Twenty-two tapered rollers in a wheel bearing need a part that spaces them and holds them on the inner ring when it is out of the hub; they are 13.8 mm long, 6.3 to 7.1 mm thick, and lean outward at 12.62 degrees from small-end centres on a 25.5 mm radius, 1.1 mm behind the inner ring's front face. From that face as datum, the outer raceway is 56.897 mm across and widens at 14.17 degrees a side, the inner ring has ribs of 47 mm (0 to 1.2 mm) and 54.7 mm (14.8 to 19 mm), and 4 mm in front is free within 60 mm diameter. The 47 mm rib must pass the rollers once, at assembly, though it overlaps them by 1 mm a side; the part turns at up to 840 rpm in grease at -40 to 120 °C, 500,000 are made a year, and the press drives shaped punches only along three directions at right angles, without indexing.

Spacing rollers takes little force, so 1 mm DC01 sheet is enough, and it is soft enough to be closed after loading. Nylon would be at the top of its range at 120 °C.

The wall is a cone of 13.67 degrees a side, which keeps 1 mm from the outer raceway. It lies outside the roller centres, and its windows, 5.8 widening to 6.6 mm, are about 0.5 mm narrower than the rollers, so none can fall out. Faces at 20 degrees on the bars' inner edges guide each roller with 0.12 mm of play a side. An inward flange with a 49 mm hole stiffens the small end and clears the 47 mm rib by 1 mm.

For assembly the wall is made 4 degrees open, its small end 1.29 mm further out on the radius, and a die closes it once the rib is through.

The disc is blanked and drawn. The press reaches 8 windows; the other 14 are broached, and the guide faces are milled.

CAD program (CadQuery, mm):

```python
"""Cage."""

from math import cos, pi, radians, tan
import cadquery as cq

CUP_THROAT, CUP_ANGLE = 56.897, 14 + 10 / 60  # the standard's raceway, which takes any maker's cone
APEX = CUP_THROAT / 2 / tan(radians(CUP_ANGLE))
ROLLER_TAPER = 1.55  # a side
ROLLER_ANGLE = CUP_ANGLE - ROLLER_TAPER
ROLLERS = 22
ROLLER_LENGTH = 13.8
ROLLER_END = 130.4
ROLLER_START = ROLLER_END - ROLLER_LENGTH
SHEET = 1
CAGE_ANGLE = CUP_ANGLE - 0.5
CAGE_FLANGE_Z, CAGE_RIM_Z = -1.3, 16.4
CAGE_HOLE = 49
CAGE_BEND = 1
CAGE_RIM_EDGE = 0.4
WINDOW_SMALL, WINDOW_LARGE = 5.8, 6.6  # narrower than the roller at both ends
WINDOW_CORNER = 0.3
END_PLAY = 0.2  # at each end of a roller
SIDE_PLAY, GUIDE_ANGLE = 0.12, 20  # at each guide face, cut on the bars' inner edges before the rollers go in


def at_height(angle, z):
    """(r, z) on a ray from the apex, at a height."""
    return (APEX + z) * tan(radians(angle)), z


def roller_radius(z):
    """A roller's radius, so far from its small end."""
    return (ROLLER_START + z) * tan(radians(ROLLER_TAPER))


def corner(point):
    """Selects the sketch's corner at this point."""
    return cq.selectors.NearestToPointSelector((*point, 0))


ROLLER_SEAT = (
    cq.Location((0, 0, -APEX))
    * cq.Location((0, 0, 0), (0, 1, 0), ROLLER_ANGLE)
    * cq.Location((0, 0, ROLLER_START))
)
CAGE_RIM = at_height(CAGE_ANGLE, CAGE_RIM_Z)


def opening(spread):
    """How far the cage's small end stands out while its wall is spread."""
    return (CAGE_RIM_Z - CAGE_FLANGE_Z) * (tan(radians(CAGE_ANGLE)) - tan(radians(CAGE_ANGLE - spread)))


def cage_section(spread):
    """Corners of the cage's section: hole, knee and rim outside, then rim, knee and hole inside."""
    a, inside = radians(CAGE_ANGLE - spread), CAGE_FLANGE_Z + SHEET
    hole, knee = CAGE_HOLE / 2 + opening(spread), at_height(CAGE_ANGLE, CAGE_FLANGE_Z)[0] + opening(spread)
    return [(hole, CAGE_FLANGE_Z), (knee, CAGE_FLANGE_Z), CAGE_RIM, (CAGE_RIM[0] - SHEET / cos(a), CAGE_RIM_Z),
            (knee - SHEET / cos(a) + SHEET * tan(a), inside), (hole, inside)]


def cage_window(spread):
    """Half width, place along the roller, and widening while spread, at both ends of a window. The bars keep their width."""
    gain = pi * opening(spread) / ROLLERS
    return [(WINDOW_SMALL / 2 + gain, -END_PLAY, gain), (WINDOW_LARGE / 2, ROLLER_LENGTH + END_PLAY, 0)]


def pocket_plane(spread):
    """At a roller's small end: z along the roller, x outward. It swings with the wall about the rim."""
    rim = cq.Location((CAGE_RIM[0], 0, CAGE_RIM_Z))
    return cq.Plane(rim * cq.Location((0, 0, 0), (0, 1, 0), -spread) * rim.inverse * ROLLER_SEAT)


def cage_pocket(spread):
    """A window, and the wedge between its two guide faces."""
    seat, ends = pocket_plane(spread), cage_window(spread)

    sections = []
    for _, z, gain in ends:
        inner = (roller_radius(z) + SIDE_PLAY) / cos(radians(GUIDE_ANGLE)) + gain
        outer = inner - 2 * SHEET * tan(radians(GUIDE_ANGLE))
        sections.append(
            cq.Workplane(seat)
            .workplane(offset=z)
            .polyline([(0, -inner), (2 * SHEET, -outer), (2 * SHEET, outer), (0, inner)])
            .close()
            .val()
        )
    wedge = cq.Workplane(obj=cq.Solid.makeLoft(sections))

    points = [(y, z) for y, z, _ in ends] + [(-y, z) for y, z, _ in ends[::-1]]
    window = cq.Sketch().polygon([*points, points[0]]).vertices().fillet(WINDOW_CORNER).reset()
    return (
        cq.Workplane(cq.Plane(seat.origin, seat.yDir, seat.xDir))
        .placeSketch(window)
        .extrude(roller_radius(0))
        .union(wedge)
    )


spread = 0

outline, pocket = cage_section(spread), cage_pocket(spread)
section = (
    cq.Sketch()
    .polygon([*outline, outline[0]])
    .vertices(corner(outline[4]))
    .fillet(CAGE_BEND)
    .reset()
    .vertices(corner(outline[1]))
    .fillet(CAGE_BEND + SHEET)
    .reset()
    .vertices(corner(CAGE_RIM))
    .fillet(CAGE_RIM_EDGE)
    .reset()
)
pockets = (
    cq.Workplane("XY")
    .polarArray(0, 0, 360, ROLLERS)
    .eachpoint(lambda loc: pocket.val().moved(loc))
)
cage = cq.Workplane("XZ").placeSketch(section).revolve(360, (0, 0, 0), (0, 1, 0)).cut(pockets)

result = cage
```
